Two holders like this carry the battery under a small quadcopter's flat belly. Datum: the belly's underside, on the centre line.

- The battery lies against the belly. Its section varies from 17 x 17 to 22 x 20 mm (width x height), and the commonest is 19 x 18 mm. It weighs 45 g.
- It slides in from the rear by hand and must stay put without a strap or tool.
- At full thrust the battery weighs 3.8 times as much as at rest, so it pulls down with 1.7 N on the two holders.
- Each holder is fixed by two M2 x 6 button screws from below, 14.8 mm either side of the centre line. The threads begin 1 mm above the belly's underside and are 3 mm long.
- The aircraft lands on the holders, on concrete or grass.
- 20,000 a year.

One holder has to grip sections that differ by 5 mm in width, so it must be a spring. TPU stretches that far, grips by friction and stands rough landings. A mould forms the U-shaped stirrup in one shot.

The side walls are 1.6 mm thick and 22.6 mm apart, which admits the widest battery. Halfway up, each swells inward to a waist, and the two waists are 16 mm apart. They press the narrowest battery by 0.5 mm a side, the common one by 1.5 and the widest by 3. The bar below rises to a crown 16.5 mm under the belly, which pushes the battery up against it.

Only a 1.2 mm land at the front has the full grip. Behind it, waists and crown slope out to a mouth 22 mm wide and 20.8 mm high, so the common battery finds its way in, and the largest, 20 mm high, just enters. The bar's ends lie 20.4 mm under the belly and clear the largest battery by 0.4 mm, because right beside the walls the bar can hardly bend. With ends and sill 1 mm higher, the mouth would be 0.2 mm too low for that battery, and the ends would leave 0.6 mm too little. It has to push the crown down by 3.5 mm, though.

The flanges are 2 mm thick, so the 6 mm screws reach right through the threads. The largest battery will slide stiffly, and that force needs a test.

CAD program (CadQuery, mm):

```python
"""Battery loop. z = 0 lies 20.4 mm below the belly's underside, and the bar's underside 1 mm lower; the front is toward -y."""

import cadquery as cq

BELLY_Z = 20.4
M2_CLEAR = 2.2
LOOP_SCREW_X = 14.8
PACK_W = 19
PACK_Z = 2.4
LOOP_W = 5.6
LOOP_BAY = 22.6
LOOP_WALL = 1.6
LOOP_FLANGE = 2
LOOP_WAIST, LOOP_DENT, LOOP_GRIP = (6, 8.8, 11.4, 14.2), 1.3, 1.5  # the pack spreads each waist by LOOP_GRIP
LOOP_FOOT, LOOP_BAR, LOOP_CROWN_W, LOOP_LIFT = -1, 0, 8, 1.5  # the bar's ends clear the highest pack by 0.4; its crown presses the pack up, and gives by LOOP_LIFT
LOOP_LAND, LOOP_MOUTH, LOOP_LIP = 1.2, 22, -0.4  # behind the land, waists and crown slope out to a mouth as wide as the largest pack


def rounded(points, radius):
    """A symmetric polygon with round corners, from the points of its right half."""
    points = [*points, *((-x, z) for x, z in points[::-1])]
    return cq.Sketch().polygon([*points, points[0]]).vertices().fillet(radius).reset()


def make_battery_loop():
    """A stirrup whose waists and bar grip the pack."""
    wide, narrow, crown, top = LOOP_BAY / 2, PACK_W / 2 - LOOP_GRIP, PACK_Z + LOOP_LIFT, BELLY_Z + 2
    outer = wide + LOOP_WALL
    inside = [(LOOP_CROWN_W / 2, crown), (wide - 2.5, LOOP_BAR), (wide, LOOP_BAR), *zip((wide, narrow, narrow, wide), LOOP_WAIST), (wide, top)]
    outside = [(outer, LOOP_FOOT), *zip((outer, outer - LOOP_DENT, outer - LOOP_DENT, outer), LOOP_WAIST), (outer, top - 1)]

    loop = cq.Workplane("XZ").placeSketch(rounded(outside, 0.5)).extrude(LOOP_W / 2, both=True)
    bay = cq.Workplane("XZ").placeSketch(rounded(inside, 0.8)).extrude(LOOP_W, both=True)

    # the lead-in
    land = rounded([(narrow, crown), (narrow, top)], 0.8)
    mouth = rounded([(LOOP_MOUTH / 2, LOOP_LIP), (LOOP_MOUTH / 2, top)], 0.8)
    lead_in = (
        cq.Workplane("XZ")
        .placeSketch(
            land.moved(cq.Location(cq.Vector(0, 0, LOOP_W / 2 - LOOP_LAND))),
            mouth.moved(cq.Location(cq.Vector(0, 0, -LOOP_W / 2))),
        )
        .loft()
    )

    belly = cq.Workplane("XY", origin=(0, 0, BELLY_Z))
    above = belly.box(2 * outer, LOOP_W, 2, centered=(True, True, False))
    loop = loop.cut(bay).cut(lead_in).cut(above)

    # flanges
    flanges = (
        belly.slot2D(2 * LOOP_SCREW_X + LOOP_W, LOOP_W)
        .pushPoints([(-LOOP_SCREW_X, 0), (LOOP_SCREW_X, 0)])
        .circle(M2_CLEAR / 2)
        .extrude(-LOOP_FLANGE)
        .cut(cq.Workplane("XY", origin=(0, 0, BELLY_Z)).box(LOOP_BAY, 2 * LOOP_W, 3 * LOOP_FLANGE))
    )
    return loop.union(flanges)


result = make_battery_loop()
```
